Background: a delivery robot's battery goes in from below and stands on a hatch. Something has to hold it from above and at the sides, and the space over it is wanted for two motor driver boards.

From the robot's centre on the floor:
- Pack: 120 wide (x), 200 long (y), 100 high, from z 40; 3.9 kg. It gets warm. Plugs on top at x ±44 reach in to y -86.
- Foam pad on the pack: 8 thick when squeezed.
- Bottom plate: top at z 43, tapped M3 at x ±79, y ±55.
- Boards: 54 x 150 each, centred at x ±28, on M3 standoffs at x ±6 and ±50, y ±70.
- Motor cables need a tie on each side at y 60, z 130.
- Posts start at x ±89.5.
- Load: the pack's 40 N, upward or along x during transport.
- One for each of 2,000 robots a year.

The strap is a bridge over the pack, and its top doubles as the shelf for the boards. I bend it from 2 mm aluminium: four bends, laser-cut, no coating.

Its sides stand 0.8 mm off the pack, which lets the pack slide in from below yet keeps it from shifting sideways. The top's underside lies at z 148 and squeezes the pad on to the pack. The feet end at x 87.8, just short of the posts, and take four M3 screws.

The length along y settles between two neighbours. The boards need 150 mm, and the plugs begin at y -86. At 164 mm the strap carries the boards whole and stays 4 mm clear of the plugs.

Eight clinch standoffs in the top hold the boards. A window of 90 x 60 mm in each side lets heat out. Beside it, at y 60, z 130, a 19 mm square stick-on tie mount on the outside of each side takes the cable tie. Slots in the sides would be cheaper, but behind them each tie would lie between side and pack, and even a small tie is about 1 mm thick, so the two would take 2 mm where the pack has only 1.6 mm of room in all, and jam it. The mounts have acrylic adhesive, which bears the pack's warmth, and are stuck to the degreased metal before the strap goes in. They are bought, so the model below shows the strap without them.

The model, in CadQuery:

```python
"""Battery strap."""

import cadquery as cq

SHEET, PLATE = 2, 3
BOTTOM_Z = 43
BATTERY, PAD_T, STRAP_W, STRAP_FOOT, STRAP_SCREWS = (120, 200, 100), 8, 164, 26, [(x, y) for x in (-79, 79) for y in (-55, 55)]
BATTERY_Z = BOTTOM_Z - PLATE
BATTERY_ROOM = 0.8
BOARD_EDGE = 5
WHEEL_BOARD, WHEEL_BOARD_X = (54, 150), 28
CLEAR = {3: 3.4, 4: 4.5, 5: 5.5, 6: 6.6, 8: 9, 10: 10.5}  # clearance holes, ISO 273
CLINCH_HOLE = {3: 4.2, 4: 5.4, 6: 8.7}
SIDES = (-1, 1)


def grid(across, along):
    return [(sx * across / 2, sy * along / 2) for sx in SIDES for sy in SIDES]


def board_holes(size):
    return grid(size[0] - 2 * BOARD_EDGE, size[1] - 2 * BOARD_EDGE)


WHEEL_BOARD_SPOTS = [(s * WHEEL_BOARD_X + x, y) for s in SIDES for x, y in board_holes(WHEEL_BOARD)]

STRAP_TOP = BATTERY_Z + BATTERY[2] + PAD_T + SHEET

x, top, foot = BATTERY[0] / 2 + BATTERY_ROOM + SHEET / 2, STRAP_TOP - SHEET / 2, BOTTOM_Z + SHEET / 2
x_in, x_out, x_end = x - SHEET / 2, x + SHEET / 2, x + STRAP_FOOT

strap = (
    cq.Workplane("XZ")
    .polyline([
        (-x_end, BOTTOM_Z), (-x_in, BOTTOM_Z), (-x_in, STRAP_TOP - SHEET),
        (x_in, STRAP_TOP - SHEET), (x_in, BOTTOM_Z), (x_end, BOTTOM_Z),
        (x_end, BOTTOM_Z + SHEET), (x_out, BOTTOM_Z + SHEET), (x_out, STRAP_TOP),
        (-x_out, STRAP_TOP), (-x_out, BOTTOM_Z + SHEET), (-x_end, BOTTOM_Z + SHEET),
    ])
    .close()
    .extrude(STRAP_W / 2, both=True)
)

# insides of the bends, then their outsides
strap = (
    strap.edges("|Y")
    .filter(lambda e: abs(e.Center().x) < x + SHEET and foot < e.Center().z < top)
    .fillet(SHEET)
)
strap = (
    strap.edges("|Y")
    .filter(lambda e: abs(e.Center().x) < x + SHEET and not foot < e.Center().z < top)
    .fillet(2 * SHEET)
)

screw_holes = cq.Workplane("XY").pushPoints(STRAP_SCREWS).circle(CLEAR[3] / 2).extrude(STRAP_TOP + SHEET)
clinch_holes = cq.Workplane("XY").pushPoints(WHEEL_BOARD_SPOTS).circle(CLINCH_HOLE[3] / 2).extrude(STRAP_TOP + SHEET)

# lets the pack's heat out, and leaves room for a stick-on tie mount at y 60, z 130
window = (
    cq.Workplane("XY")
    .box(2 * BATTERY[0], 90, 60)
    .edges("|X")
    .fillet(12)
    .translate((0, -10, BOTTOM_Z + BATTERY[2] / 2))
)

result = strap.cut(screw_holes).cut(clinch_holes).cut(window)
```
